This plate carries the fixed electrode of a capacitive pressure cell and closes the sealed vacuum above its diaphragm. Datum: the diaphragm's upper face.

- The diaphragm is alumina, Ø38 × 0.05, gilded on top and free within Ø30. It rises 2 µm at full scale.
- Capacitance: about 10 pF, rising by at least 1 pF.
- The diaphragm must be caught safely at 1.3 bar daily and 5 bar once, without a short circuit.
- The rim is sealed gas-tight, but the seal must not set the electrode gap.
- One bar of room air may move the electrode by 0.1 µm at most.
- Two Ø0.5 wires leave upward: one on the axis for the electrode, one 16 mm out for the diaphragm's film.
- A getter pellet Ø3 × 1.5 and its spring, Ø2.6 and 2 mm long when fitted, sit 10 mm out on the other side under a Ø7 cover.
- 4,000 a year.

Catching the diaphragm and setting the gap are done by one ground surface: a spherical dish, Ø30 and 15 µm deep. Vented, the diaphragm beds in it. A Ø5 electrode at its centre gives about 11 pF, rising by about 1.5 pF. A Ø6 recess, 5 µm deeper, takes an insulating film that prevents a short.

The land from Ø30 to Ø34 rests directly on the diaphragm's gold and, gilded itself, connects it to the outer wire. Outside, a 0.1 mm deep rebate holds the sealing glass, so glass thickness does not alter the gap.

The plate is alumina like the diaphragm, pressed, fired and ground. At 5 mm thick its centre moves 0.02 to 0.08 µm per bar, from clamped to simply supported rim; at 3 mm it could reach 0.4 µm.

The getter pocket is Ø3.2 × 3.5, joined to the dish by a Ø1 duct. Wire holes are Ø0.6, leaving room for braze.

CAD program (build123d, mm):

```python
"""Upper plate. The dish is the electrode gap, and the bed of the vented diaphragm, whose rim then bears 100 MPa at 1.3 bar and 160 at 5.
The gilded land round it lies on the diaphragm's film and joins this to the outer lead; the glass seal fills the rebate outside."""

from build123d import *

EDGE = 0.3
CELL_D = 38
FREE_D = 30
UPPER_T = 5
GAP = 0.015
FILM_D, FILM_T = 6, 0.005  # the insulating film over the electrode lies flush in a recess
STOP_D, GLASS_T = 34, 0.1  # the sealing glass is a coat of the plates
GETTER_X = -10
POCKET_D = 3.2
POCKET_H = 3.5
DUCT_D = 1
LEAD_HOLE = 0.6
DISH_R = FREE_D ** 2 / (8 * GAP) + GAP / 2
LEADS = [(0, 0), ((FREE_D + STOP_D) / 4, 0)]  # fixed electrode; diaphragm
UP = (Align.CENTER, Align.CENTER, Align.MIN)


def rims(part, d):
    """The round edges of that diameter, from the lowest up."""
    return part.edges().filter_by(GeomType.CIRCLE).filter_by(lambda e: abs(2 * e.radius - d) < 0.001).sort_by(Axis.Z)


with BuildPart() as plate:
    with BuildSketch(Plane.XZ):
        with BuildLine():
            Polyline((FREE_D / 2, 0), (STOP_D / 2, 0), (STOP_D / 2, GLASS_T), (CELL_D / 2, GLASS_T), (CELL_D / 2, UPPER_T),
                     (0, UPPER_T), (0, GAP))
            RadiusArc((0, GAP), (FREE_D / 2, 0), DISH_R)
        make_face()
    revolve()
    Cylinder(FILM_D / 2, GAP + FILM_T, align=UP, mode=Mode.SUBTRACT)
    chamfer(rims(plate, CELL_D)[-1], EDGE)
    with Locations((GETTER_X, 0, UPPER_T)):
        CounterBoreHole(DUCT_D / 2, POCKET_D / 2, POCKET_H)
    with Locations(*LEADS):
        Hole(LEAD_HOLE / 2)

result = plate.part
```
